Cable support behind a router's beam. A 13 mm corrugated conduit with the moving carriage's leads rolls on it and must not fall forward onto the beam's tubes.

Datum: the rear edge of the beam brace's level shelf.
- The shelf runs at least 18 mm forward from that edge. Below the edge the brace's rear face slopes 15 mm back in 38 mm down.
- The braces are 18 or 20 mm thick. Each has a horizontal 2.8 mm pilot hole 12 mm below the shelf.
- The carriage sweeps past from 40 mm forward of the edge.
- Load: about 5 N of conduit, anywhere on the tray or pushing forward.
- Spare leads must be able to be tied to it.
- Two per machine, 2,000 a year; indoor shop, up to 30 °C.

Five newtons ask little, so the shape is about catching the conduit. The floor is 54 mm wide and 5 mm thick and reaches 48 mm behind the shelf's edge. A finger 13 mm wide rises 50 mm above it and leans forward. Its tip stays 29 mm ahead of the edge, 11 mm short of the carriage. The finger is 9 mm deep at its root: 5 x 50 / (13 x 9² / 6) = 1.4 MPa. A rim 4 mm high runs along the front edge, up to a bevelled corner.

A tab under the floor follows the brace's sloping rear face, so one 3.5 mm screw fixes the tray and the slope keeps it from turning. A 4 mm hole takes a cable tie.

It is printed in PLA on its rear edge, with supports and a brim. The finger, and the floor where it overhangs sideways, then bend along the layers.

CAD program (FreeCAD, mm):

```python
"""Narrow tray. Y runs forward and z up; the rear edge of the brace's shelf lies at y = -82, z = 120, and the middle of the brace's thickness at x = 0."""

import FreeCAD as App
import Part
from FreeCAD import Vector

Y = Vector(0, 1, 0)
Z = Vector(0, 0, 1)
BRACE_FOOT, SHELF_Z = 71, 120
BRACE_BACK = [(-17, 190), (-13, 166), (-36, 138), (-54, SHELF_Z), (-82, SHELF_Z), (-97, 82), (-97, 77), (-93, BRACE_FOOT)]
TRAY_T, TRAY_FRONT, TRAY_REAR, TRAY_RIM, TRAY_CORNER = 5, -64, -130, 4, 18
HOOK_W, HOOK_REAR, HOOK_TOP, HOOK_SCREW_Z = 13, -94, (-58, 175), 108
NARROW_TRAY = 54
TRAY_HOLE = (-16, -98)


def prism(points, along):
    """A polygon, extruded along a vector."""
    return Part.Face(Part.makePolygon(points + points[:1])).extrude(along)


HOOK_SCREW = Vector(0, HOOK_REAR, HOOK_SCREW_Z)


def hook():
    """Sits on a brace's shelf; its finger keeps the carriage's leads off the tubes."""
    (top_y, top_z), floor, knee, tip = HOOK_TOP, SHELF_Z + TRAY_T, BRACE_BACK[4], BRACE_BACK[5]
    tab_foot = HOOK_SCREW_Z - 6
    tab_y = knee[0] + (tip[0] - knee[0]) * (knee[1] - tab_foot) / (knee[1] - tip[1])
    outline = [(TRAY_FRONT, SHELF_Z), (top_y + 5, top_z - 3), (top_y + 5, top_z), (top_y, top_z), (TRAY_FRONT - 8, floor), (HOOK_REAR, floor), (HOOK_REAR, tab_foot), (tab_y, tab_foot), knee]
    part = prism([Vector(-HOOK_W / 2, y, z) for y, z in outline], Vector(HOOK_W, 0, 0))
    return part.cut(Part.makeCylinder(3.8 / 2, 10, HOOK_SCREW, Y))


width = NARROW_TRAY

right, left, floor = HOOK_W / 2, HOOK_W / 2 - width, SHELF_Z + TRAY_T
outline = [(right, TRAY_FRONT), (left + TRAY_CORNER, TRAY_FRONT), (left, TRAY_FRONT - TRAY_CORNER), (left, TRAY_REAR), (right, TRAY_REAR)]
tray = prism([Vector(x, y, SHELF_Z) for x, y in outline], Z * TRAY_T)
corners = [e for e in tray.Edges if e.CenterOfMass.x < left + 0.01 and e.BoundBox.ZLength > TRAY_T / 2]
tray = tray.makeFillet(3, corners)

rim = Part.makeBox(right - left - TRAY_CORNER, 3, TRAY_RIM, Vector(left + TRAY_CORNER, TRAY_FRONT - 3, floor))
part = tray.multiFuse([rim, hook()]).removeSplitter()
part = part.cut(Part.makeCylinder(4 / 2, TRAY_T, Vector(*TRAY_HOLE, SHELF_Z)))  # for a cable tie

result = part
Part.show(result)
```
